A netbook rides on a tray on top of a robot, held down by tape. One of these at each end stops it sliding sideways.
- Netbooks are 225 to 240 mm wide, weigh 0.9 kg and rest 8 mm above the tray's underside.
- The tray is 226 mm wide and 5 mm thick. On each side it has two M3 threads, 99 and 108 mm from its middle, reached from below.
- A bar crosses the tray's underside out to 73.5 mm from the middle.
- A 3 mm foam pad, 12 by 10 mm, sticks to this part and touches the netbook.
- Sideways knock: the netbook's own weight, 8.8 N.
- Sizes must be adjustable with a hex key. 60 a year.

Adjustment decides the shape: an angle whose foot slides under the tray on a slot. The two screws are 9 mm apart and the slot's centres 29, so the clip moves out 20 mm with both screws still in it. That takes netbooks to 265 mm. Two screws also stop it swivelling.

The upright stands 1.5 mm off the tray's edge, room for the inside bend radius. With the pad on, it squeezes a 225 mm netbook by 1 mm a side. It rises 29 mm, so the pad bears on the netbook's flank.

For 8.8 N at about 22 mm up, 1.5 mm aluminium sees some 81 MPa where the slot leaves 6.6 mm of the foot's 10 mm width, and with a 240 mm netbook the clip gives by well under 1 mm. The foot's inner end stops 1 mm short of the bar. The top corners are rounded by 3 mm, since hands pass there, and the clip is painted black.

CAD program (OpenSCAD, mm):

```openscad
// Netbook clip.

$fn = 96;

CLEAR_3 = 3.4;  // clearance hole for M3
THIN = 1.5;  // light brackets; every bend has an inside radius of one thickness
TRAY_W = 226;
CLIP_W = 10;
CLIP_H = 29;
CLIP_SCREW_X = [99, 108];
CLIP_SLIDE = 20;  // each clip slides out so far, for netbooks up to 265 wide
CORNER_R = 3;  // top corners of the upright
eps = 0.01;

x = TRAY_W / 2 + THIN + THIN / 2;  // middle of the upright's thickness
m = THIN / 2;
slot = [CLIP_SCREW_X[0] - CLIP_SLIDE, CLIP_SCREW_X[1]];

function arc(c, r, from, to, n = 24) =
    [for (i = [0:n]) let (a = from + (to - from) * i / n) c + r * [cos(a), sin(a)]];

// Side view of the bent strip, its foot's top at y = 0
module section() {
    bend = [x - m - THIN, THIN];
    polygon(concat(
        [[slot[0] - 4.5, -THIN]],
        arc(bend, 2 * THIN, -90, 0),
        [[x + m, CLIP_H], [x - m, CLIP_H]],
        arc(bend, THIN, 0, -90),
        [[slot[0] - 4.5, 0]]
    ));
}

// End view, with the upright's top corners rounded
module outline() {
    hull() {
        translate([-CLIP_W / 2, -2 * THIN])
            square([CLIP_W, THIN]);
        for (side = [-1, 1])
            translate([side * (CLIP_W / 2 - CORNER_R), CLIP_H - CORNER_R])
                circle(CORNER_R);
    }
}

module clip() {
    difference() {
        intersection() {
            rotate([90, 0, 0])
                linear_extrude(CLIP_W + 2 * eps, center = true)
                    section();
            rotate([90, 0, 90])
                linear_extrude(x + THIN)
                    outline();
        }
        // slot for the screws
        hull()
            for (sx = slot)
                translate([sx, 0, -THIN - eps])
                    cylinder(d = CLEAR_3, h = THIN + 2 * eps);
    }
}

clip();
```
